- A pressure washer of 23 kg rolls on two plastic wheels over paving, grass and kerbs. This part is the wheel's running surface.
- Rim: 46 mm wide, 186 mm in diameter, 185.5 mm at its edges. A ridge round its middle is 6 mm wide at the foot and stands 188.5 mm across.
- The axle should be 100 mm above the ground, within 3 mm.
- Load: 115 N a wheel when rolled, several times that off a kerb.
- It must not creep off the rim when the machine is dragged sideways.
- Wet, sunlight, some detergent.
- 120,000 a year, two to a machine.

Grip on the rim comes from stretch, so there is no glue. The bore is 182 mm at one edge and 181 mm at the other, 4 to 5 mm under the rim's 186 mm. That stretches the tyre by 2 to 3%, and the rim's ridge bites into it and stops it walking sideways.

TPE is elastic enough for this and is injection moulded like a plastic, with no curing. The mould parts on the middle of the tread.

The section is about 9 mm thick. The tyre is 200 mm across as moulded and grows to about 204 mm on the rim, which puts the axle 2 mm high, within the limit. The crown falls to 198 mm near the edges and 192 mm at the sides.

Sixty notches a side, about 4 mm wide and up to 2.5 mm deep, run out through the shoulders, so each mould half draws straight off along the axis. The two rows are staggered by half a pitch, with a 4 mm band left between them.

CAD program (FreeCAD, mm):

```python
"""Tyre."""

import math

import FreeCAD as App
import Part
from FreeCAD import Vector

WHEEL_D = 200
WHEEL_WIDTH = 46
RIM_D = 186
TREADS = 60
TYRE_STRETCH = 4


def turn(outline):
    """Revolves a half section of (diameter, z) points about z."""
    points = [Vector(d / 2, 0, z) for d, z in outline]
    face = Part.Face(Part.makePolygon(points + points[:1]))
    return face.revolve(Vector(0, 0, 0), Vector(0, 0, 1), 360)


def make_groove(length, width, height, taper):
    """Block centred on the z axis, standing on z = 0 and narrowing upwards."""
    x, y = length / 2, width / 2
    inset = height * math.tan(math.radians(taper))
    # A wedge narrows along y, so it is stood up afterwards
    wedge = Part.makeWedge(
        -x, 0, -y, -y + inset, -x + inset,
        x, height, y, y - inset, x - inset,
    )
    return wedge.rotated(Vector(0, 0, 0), Vector(1, 0, 0), 90)


def make_tyre():
    tyre = turn([
        (RIM_D - TYRE_STRETCH, 0),
        (WHEEL_D - 8, 0),
        (WHEEL_D - 2, 4),
        (WHEEL_D, WHEEL_WIDTH / 2),
        (WHEEL_D - 2, WHEEL_WIDTH - 4),
        (WHEEL_D - 8, WHEEL_WIDTH),
        (RIM_D - TYRE_STRETCH - 1, WHEEL_WIDTH),
    ])
    # Tread grooves of the lower half; the upper half has them half a pitch further on
    groove = make_groove(6, 4.5, WHEEL_WIDTH / 2 - 1, 1)
    groove = groove.translated(Vector(WHEEL_D / 2, 0, -1))
    lower = Part.makeCompound([
        groove.rotated(Vector(0, 0, 0), Vector(0, 0, 1), i * 360 / TREADS)
        for i in range(TREADS)
    ])
    upper = lower.mirror(Vector(0, 0, WHEEL_WIDTH / 2), Vector(0, 0, 1))
    upper = upper.rotated(Vector(0, 0, 0), Vector(0, 0, 1), 180 / TREADS)
    return tyre.cut(lower).cut(upper)


result = make_tyre()
Part.show(result)
```
